- Holds a small motor in the middle of an opening in a foam fin.
- Datum: the opening's centre on the fin's outer face, with z outward and x toward the part of the rim that may carry load.
- The board is 5 mm thick. The opening is a 112 mm circle with a flat 48 mm from the centre. The flat's normal points 40 degrees clockwise from x, seen from outside.
- Motor: 8.5 mm can, 20 mm long, axis on z, shaft inward. It comes with a plug on its lead and must be replaceable.
- Propeller: 75 mm, with its blades' mid-plane 3.7 mm beyond the motor's front face. That plane must lie within the board.
- Thrust is 0.3 N both ways, torque 2 mN m.
- 200 a year, with no moulds.

Nylon powder printing makes clamp, arm and foot in one piece without a mould.

The motor goes shaft first into a slit ring, so its plug passes through nothing. It stops on a lip, and one 2 mm screw draws the ring shut. Its front face sits at z = 2.6 mm, which puts the blades' mid-plane 1.1 mm inside the board and leaves about 1.5 mm between the blades and the lip.

The arm is a T: a web 1.5 mm thick, widening from 8 to 10 mm, under a 2 mm rib that rises toward the foot. Thrust bends it with only 0.3 N × 58 mm = 17 N mm.

The foot is 28 mm wide and is glued on 18 mm of board, because foam bears little pressure. A lip 4 mm deep drops into the corner where circle and flat meet. It sets both the arm's position and its angle.

CAD program (OpenSCAD, mm):

```openscad
// Tail arm. Reaches from the rim of the opening to its centre; z = 0 is the fin's outer face.

$fn = 96;

OPENING_D = 112;
OPENING_FLAT = 48;
OPENING_FLAT_ANGLE = -67;
ARM_ANGLE = -27;
ARM_WIDTH = [8, 10];  // width at the motor and at the foot
ARM_WEB = 1.5;
ARM_FOOT_X = 66;
ARM_FOOT = [16, 28, 1.5];  // glued on the outer face
ARM_RIB = [9, 13, 2];  // the rib's heights and width
ARM_LIP = [1.5, 4];  // lip that sits in the corner of the opening: thickness, depth
ARM_PLAY = 0.1;
MOTOR_D = 8.5;
MOTOR_LENGTH = 20;
CLAMP_WALL = 1.2;
CLAMP_SLIT = 1;
CLAMP_EAR = [5, 2, 5.5];  // width, near, far
CLAMP_SCREW_OUT = 7.5;
CLAMP_LIP = 0.8;
LIP_BORE = 5.5;
TAIL_RING = 9;
TAIL_MOTOR_Z = 2.6;
M2_CLEAR = 2.2;
PILOT = 1.6;
LEAD_IN = 0.3;
CLAMP_D = MOTOR_D + 2 * CLAMP_WALL;

heel = ARM_FOOT_X - ARM_FOOT[0] / 2;
toe = ARM_FOOT_X + ARM_FOOT[0] / 2 - 1;
tip = ARM_WIDTH[0] / 2;
root = ARM_WIDTH[1] / 2;
tip_rib = ARM_RIB[0];
root_rib = ARM_RIB[1];
rib = ARM_RIB[2];
eps = 0.01;

// The tail propeller's opening, about its centre.
module opening(inset = 0) {
    difference() {
        circle(OPENING_D / 2 - inset, $fn = 360);
        rotate(OPENING_FLAT_ANGLE)
            translate([OPENING_FLAT - inset, -OPENING_D / 2])
                square(OPENING_D);
    }
}

// Slit ring along z for a motor that goes in shaft first, with its plug on, and stops
// on the lip below z = 0; the screw lies along x, its head toward +x.
module motor_clamp(length) {
    width = CLAMP_EAR[0];
    near = CLAMP_EAR[1];
    far = CLAMP_EAR[2];
    difference() {
        union() {
            translate([0, 0, -CLAMP_LIP])
                cylinder(h = length + CLAMP_LIP, d = CLAMP_D);
            translate([-far - CLAMP_SLIT / 2, MOTOR_D / 4, length - width])
                cube([near + far + CLAMP_SLIT, CLAMP_SCREW_OUT + width / 2 - MOTOR_D / 4, width]);
        }
        cylinder(h = length + eps, d = MOTOR_D);
        translate([0, 0, length - LEAD_IN])
            cylinder(h = LEAD_IN + eps, r1 = MOTOR_D / 2, r2 = MOTOR_D / 2 + LEAD_IN + eps);
        translate([0, 0, -CLAMP_LIP - eps])
            cylinder(h = CLAMP_LIP + 2 * eps, d = LIP_BORE);
        translate([-CLAMP_SLIT / 2, 0, -1.5 * length])
            cube([CLAMP_SLIT, 2 * CLAMP_D, 3 * length]);
        translate([0, CLAMP_SCREW_OUT, length - width / 2]) {
            rotate([0, 90, 0]) cylinder(h = CLAMP_D, d = M2_CLEAR);
            rotate([0, -90, 0]) cylinder(h = CLAMP_D, d = PILOT);
        }
    }
}

module foot_rectangle(inset = 0) {
    translate([ARM_FOOT_X - 1.5 * ARM_FOOT[0] + inset, -ARM_FOOT[1] / 2 + inset])
        square([2 * ARM_FOOT[0] - 2 * inset, ARM_FOOT[1] - 2 * inset]);
}

module lip_outline(inset = 0) {
    intersection() {
        foot_rectangle(inset);
        rotate(-ARM_ANGLE) opening(ARM_PLAY + inset);
    }
}

// Plate on the outer face and the lip below it, its lower edges chamfered.
module foot() {
    inner = ARM_PLAY + ARM_LIP[0];
    difference() {
        union() {
            linear_extrude(ARM_FOOT[2])
                offset(r = 3) offset(delta = -3) foot_rectangle();
            hull() {
                translate([0, 0, LEAD_IN - ARM_LIP[1]])
                    linear_extrude(ARM_LIP[1] - LEAD_IN + eps) lip_outline();
                translate([0, 0, -ARM_LIP[1]])
                    linear_extrude(eps) lip_outline(LEAD_IN);
            }
        }
        rotate(-ARM_ANGLE) {
            translate([0, 0, -ARM_LIP[1] - eps])
                linear_extrude(ARM_LIP[1] + ARM_FOOT[2] + 2 * eps) opening(inner);
            hull() {
                translate([0, 0, -ARM_LIP[1] - eps])
                    linear_extrude(eps) opening(inner - LEAD_IN);
                translate([0, 0, LEAD_IN - ARM_LIP[1]])
                    linear_extrude(eps) opening(inner);
            }
        }
    }
}

module beam() {
    translate([0, 0, TAIL_MOTOR_Z])
        linear_extrude(ARM_WEB)
            polygon([[0, -tip], [heel, -root], [heel, root], [0, tip]]);
    translate([heel, -root, 0])
        cube([ARM_FOOT[0] / 2, 2 * root, TAIL_MOTOR_Z + ARM_WEB]);
    rotate([90, 0, 0])
        linear_extrude(rib, center = true)
            polygon([
                [0, TAIL_MOTOR_Z], [heel, TAIL_MOTOR_Z], [heel, 0], [toe, 0],
                [toe, TAIL_MOTOR_Z + ARM_WEB], [heel + 4, root_rib],
                [heel - 4, root_rib], [0, tip_rib]
            ]);
    translate([0, 0, TAIL_MOTOR_Z])
        linear_extrude(tip_rib - TAIL_MOTOR_Z)
            polygon([
                [0, -CLAMP_D / 2 + CLAMP_WALL / 2], [CLAMP_D, -rib / 2],
                [CLAMP_D, rib / 2], [MOTOR_D / 4, tip], [0, 0]
            ]);
}

union() {
    difference() {
        beam();
        cylinder(h = 2 * MOTOR_LENGTH, r = CLAMP_D / 2 - CLAMP_WALL / 2, center = true);
    }
    translate([0, 0, TAIL_MOTOR_Z]) motor_clamp(TAIL_RING);
    foot();
}
```
